Twelve track rollers carry a 44 kg robot over glass. Each turns on two ball bearings, and this part is the still shaft inside them.
- Bearings: 8 mm bore, 7 mm wide, flush with the ends of an 80 mm roller.
- Each side has a 1 mm shim, and 0.2 mm must stay free for the roller to grow in the sun.
- Outside the shims stand two plates with 4.5 mm holes. M4 screws reach 8 mm past the plates' inner faces.
- This part sets the distance between the plates.
- Worst load, from weight and belt tension at a corner: 730 N, shared by both bearings.
- Wet, gritty surroundings.
- 3,600 a year.

The length follows from what sits between the plates: 80 + 2 × (1 + 0.2) = 82.4 mm. The plates clamp on the end faces, so the roller keeps its play however hard the screws are tightened.

The diameter is the bearings' 8 mm. Each bearing's middle is 4.7 mm from a plate, so the bending moment is 365 × 4.7 = 1,700 N mm. On a section hollowed by the M4 thread that gives about 36 MPa, little for stainless 303. This steel also stands the water and taps well.

The thread is 10 mm deep at each end, 2 mm more than the screw needs, with 2 mm of wall round it. The bar is turned to length and tapped, then ground to the bearings' size so that they slide on without shake. There is no shoulder, since the shims and plates keep everything in place.

The model, in CadQuery:

```python
"""Roller axle."""

import cadquery as cq

PITCH = {3: 0.5, 4: 0.7, 5: 0.8, 6: 1, 8: 1.25}
B608 = (8, 22, 7, 12.5)
EDGE = 0.5  # lead-in on turned pieces
FLOAT = 0.2  # end play a side of the acetal wheels, which grow in the sun
ROLLER_W = 80
SHIM_T = 1
BOGIE_GAP = ROLLER_W + 2 * (SHIM_T + FLOAT)
ROLLER_TAP = 10


def drill_depth(size, depth):
    return round(depth + 3 * PITCH[size], 1)


def drilled(d, depth):
    """A blind hole with the drill's point, from the origin toward -z."""
    return (
        cq.Workplane("XZ")
        .polyline([(0, 0), (d / 2, 0), (d / 2, -depth), (0, -depth - 0.3 * d)])
        .close()
        .revolve(360, (0, 0), (0, 1))
    )


def tapped(size, depth):
    hole = drilled(size - PITCH[size], drill_depth(size, depth))
    return hole.union(cq.Workplane("XY").circle(size / 2).extrude(-depth))


d = B608[0]
length = BOGIE_GAP
size = 4
depth = ROLLER_TAP

tap = tapped(size, depth)

bar = (
    cq.Workplane("XY")
    .circle(d / 2)
    .extrude(length)
    .faces("<Z or >Z")
    .edges()
    .chamfer(EDGE)
    .cut(tap.mirror("XY"))
    .cut(tap.translate((0, 0, length)))
)

result = bar
```
